- Housing that takes air from a blower and feeds it to an oil burner's blast tube. 1,000 a year; we have no foundry.
- Datum: rear face of the burner flange, and the burner's axis.
- Burner flange: 180 mm disc with an 80 mm blast tube on the axis. Its four M6 nuts, 14.2 mm across, lie on a 72 mm radius, above, below and on both sides of the axis, and must stay free.
- Blower (1 kg) on top, centred 52 mm from the datum: foot 60 mm along the axis by 94 mm across, fixings at 44 x 82 mm, mouth 50 x 52 mm.
- Igniter (220 g) on one side, also at 52 mm: foot 20 x 88 mm, upright, fixings 76 mm apart.
- The far end carries a removable head with nozzle and electrodes.
- Air: 70 m³/h, with about 500 Pa available. Flange up to 135 °C.

Blower and igniter both need flat seats, so a square box beats a round one. Stock 304 stainless tube, 100 x 100 x 2 mm, already has those faces. I saw off 90 mm and drill it: no folding, no seam and no casting die.

With its 4 mm corners the face is flat over 92 mm. That takes the blower's fixings, 82 mm apart, and all but 1 mm at each side of its foot. The flange's nuts lie opposite the middle of each face, with about 15 mm between nut and box, so a socket reaches them before the blower and igniter go on. The 90 mm length holds the blower's foot, which covers 22 to 82 mm from the flange.

The air port is a 50 mm round hole. At 70 m³/h air passes it at 9.9 m/s, a velocity pressure of about 60 Pa, which the blower can spare. The 2 mm wall gives tapping screws a proper hold in 3.5 mm pilots, four for the blower and two for the igniter. Both ends stay open and square, ready to weld to flange and end frame.

The model, in FreeCAD:

```python
"""Air box."""

import FreeCAD as App
import Part
from FreeCAD import Vector

THICK = 2
THICK_PILOT = 3.5
BOX = 100
BOX_L = 90
BOX_CORNER = 4
PORT_D = 50
PORT_AT = 52
BLOWER = Vector(0, BOX / 2, PORT_AT)  # on the air box
IGNITER = Vector(-BOX / 2, 0, PORT_AT)


def rounded_block(side, radius):
    block = Part.makeBox(side, side, BOX_L, Vector(-side / 2, -side / 2, 0))
    upright = [e for e in block.Edges if abs(e.tangentAt(e.FirstParameter).z) > 0.9]
    return block.makeFillet(radius, upright)


inside = rounded_block(BOX - 2 * THICK, BOX_CORNER - THICK)

box = rounded_block(BOX, BOX_CORNER).cut(inside)

# Holes through the sheets
holes = [Part.makeCylinder(PORT_D / 2, 6, BLOWER, Vector(0, -1, 0))]
for x in (-82 / 2, 82 / 2):
    for z in (-44 / 2, 44 / 2):
        holes.append(
            Part.makeCylinder(THICK_PILOT / 2, 6, BLOWER + Vector(x, 0, z), Vector(0, -1, 0))
        )
for y in (-76 / 2, 76 / 2):
    holes.append(
        Part.makeCylinder(THICK_PILOT / 2, 6, IGNITER + Vector(0, y, 0), Vector(1, 0, 0))
    )
box = box.cut(holes)

result = box
Part.show(result)
```
